- Turns a ball nut that lifts a robot's shaft, and catches the shaft at the bottom of its travel.
- Datum: the nut's top face, z = 0, up positive.
- Nut: Ø39.5, four M4 threads on Ø31. Fixed screw heads on Ø56 stand round it up to z = −4.
- Shaft: Ø20, through the middle.
- Belt: HTD 5M, 10 mm wide, from z = −1 to 9, driven by 20 teeth; reduction 1.8. The driver has a rim below the belt only.
- Catch: a collar on the shaft lands at z = 46 on a 51105 thrust bearing (25 × 42 × 11, held together by a band), so that it cannot screw itself tight against the turning nut. The bearing must lift out without a puller.
- A fixed ring of Ø45 bore begins at z = 42.
- Loads: 1.3 N m, 350 N on the bearing, 3,300 rpm.
- One per robot, 1,000 robots a year.

Belt wheel and catch turn together, so they are one piece, turned from 6061-T6, with 36 milled teeth for the 1.8 reduction, and anodised.

The underside is at z = −2. It fits over the nut by 2 mm, which centres it, and clears the fixed screw heads by 2 mm. A rim above the teeth complements the driver's lower one.

A Ø50 hub rises to z = 40.5, 1.5 mm below the fixed ring. Only the Ø42 bearing goes on into the ring's bore. Its seat is 5.5 mm deep with the floor at z = 35, which puts the bearing's top at 46.

The seat is Ø42.05, a slip fit, and two M3 set screws hold the bearing. Loosen them and it lifts out by hand. That uncovers four Ø7.5 wells in the hub, through which the pulley's own M4 screws are reached. The shaft has 0.5 mm of clearance all round in the Ø21 bore.

CAD program (FreeCAD, mm):

```python
"""Lift nut pulley. Here z = 0 is its underside, 2 mm below the nut's top face, so heights are 2 mm more than in the brief."""

import FreeCAD as App
import Part
from FreeCAD import Vector
from math import atan2, cos, degrees, pi, radians, sin, sqrt

CLEAR_4 = 4.5
COUNTERBORE_4 = 7.5
LEAD_IN = 0.5


def polar(r, angle):
    return r * cos(radians(angle)), r * sin(radians(angle))


def circle_of(d, count, start=0):
    return [polar(d / 2, start + k * 360 / count) for k in range(count)]


def shifted(points, dx, dy=0):
    return [(x + dx, y + dy) for x, y in points]


NUT_D = 39.5
NUT_HOLES = circle_of(31, 4, 45)
BELT_PITCH = 5
PITCH_LINE = 0.57
FLANK = 7
GROOVE_DEPTH, GROOVE_R, GROOVE_BLEND = 2.1, 1.51, 0.48  # the close groove of positioning drives: 0.02 a flank
RIM_T = 1.5
RIM_OVER = 2.5
PULLEY_HOLE = 21
LARGE, FACE, SEAT = 36, 12, 2
STOP_HUB, THRUST_D, THRUST_SEAT = (50, 42.5), 42, 37  # ISO 104, 51105
THRUST_SEAT_D, THRUST_SCREW_Z = THRUST_D + 0.05, THRUST_SEAT + 2.5  # a slip fit with two set screws: it lifts out by hand and frees the pulley's screws


def pitch_r(teeth):
    return teeth * BELT_PITCH / (2 * pi)


def tip_r(teeth):
    return round(pitch_r(teeth) - PITCH_LINE, 2)


def groove_flank(teeth):
    """Half of the groove on +x, outward: its floor, both ends of the flank, the centre and the end of the tip radius."""
    tip, (dx, dy) = tip_r(teeth), polar(1, FLANK)
    centre = tip - GROOVE_DEPTH + GROOVE_R
    (x0, y0), (x1, y1) = shifted([polar(r, 90 + FLANK) for r in (GROOVE_R, GROOVE_R + GROOVE_BLEND)], centre)
    flank = sqrt((tip - GROOVE_BLEND) ** 2 - (y1 * dx - x1 * dy) ** 2) - x1 * dx - y1 * dy
    start, blend = shifted([(x0, y0), (x1, y1)], flank * dx, flank * dy)
    return [(centre - GROOVE_R, 0), (x0, y0), start, blend, polar(tip, degrees(atan2(blend[1], blend[0])))]


def boss(d, z0, z1, x=0, y=0):
    return Part.makeCylinder(d / 2, z1 - z0, Vector(x, y, z0))


def holes(d, z0, z1, at):
    return [boss(d, z0, z1, x, y) for x, y in at]


def seat(d, mouth, floor):
    """A bore with a lead-in chamfer at its mouth."""
    inward = Vector(0, 0, 1 if floor > mouth else -1)
    start = Vector(0, 0, mouth)
    lead = Part.makeCone(d / 2 + LEAD_IN, d / 2, LEAD_IN, start, inward)
    bore = Part.makeCylinder(d / 2, abs(floor - mouth) - LEAD_IN, start + inward * LEAD_IN, inward)
    return lead.fuse(bore)


def pulley_section(teeth):
    """HTD 5M: a round floor, flared flanks, and a radius at each tip."""
    floor, root, start, blend, end = [Vector(x, y, 0) for x, y in groove_flank(teeth)]
    middle = blend + (start + end - blend * 2).normalize() * GROOVE_BLEND
    (root0, root1), (start0, start1), (middle0, middle1), (end0, end1) = [
        (Vector(p.x, -p.y, 0), p) for p in (root, start, middle, end)
    ]
    tip_middle = Vector(*polar(tip_r(teeth), 180 / teeth), 0)
    next_end = App.Rotation(Vector(0, 0, 1), 360 / teeth).multVec(end0)
    groove = [
        Part.Arc(end0, middle0, start0).toShape(),
        Part.LineSegment(start0, root0).toShape(),
        Part.Arc(root0, floor, root1).toShape(),
        Part.LineSegment(root1, start1).toShape(),
        Part.Arc(start1, middle1, end1).toShape(),
        Part.Arc(end1, tip_middle, next_end).toShape(),
    ]
    edges = [edge.rotated(Vector(0, 0, 0), Vector(0, 0, 1), k * 360 / teeth) for k in range(teeth) for edge in groove]
    return Part.Face(Part.Wire(edges))


hub_d, hub_top = STOP_HUB

pulley = pulley_section(LARGE).extrude(Vector(0, 0, FACE))
rim = boss(2 * round(tip_r(LARGE) + RIM_OVER), FACE, FACE + RIM_T)
hub = boss(hub_d, FACE, hub_top)
pulley = pulley.fuse(rim).fuse(hub).removeSplitter()

cuts = [
    seat(THRUST_SEAT_D, hub_top, THRUST_SEAT),
    Part.makeCylinder(3 / 2, 2 * hub_d, Vector(0, hub_d, THRUST_SCREW_Z), Vector(0, -1, 0)),
    *holes(COUNTERBORE_4, FACE + RIM_T, hub_top, NUT_HOLES),
    seat(NUT_D, 0, SEAT),
    boss(PULLEY_HOLE, 0, hub_top),
    *holes(CLEAR_4, 0, FACE + RIM_T, NUT_HOLES),
]
for tool in cuts:
    pulley = pulley.cut(tool)

result = pulley.removeSplitter()
Part.show(result)
```
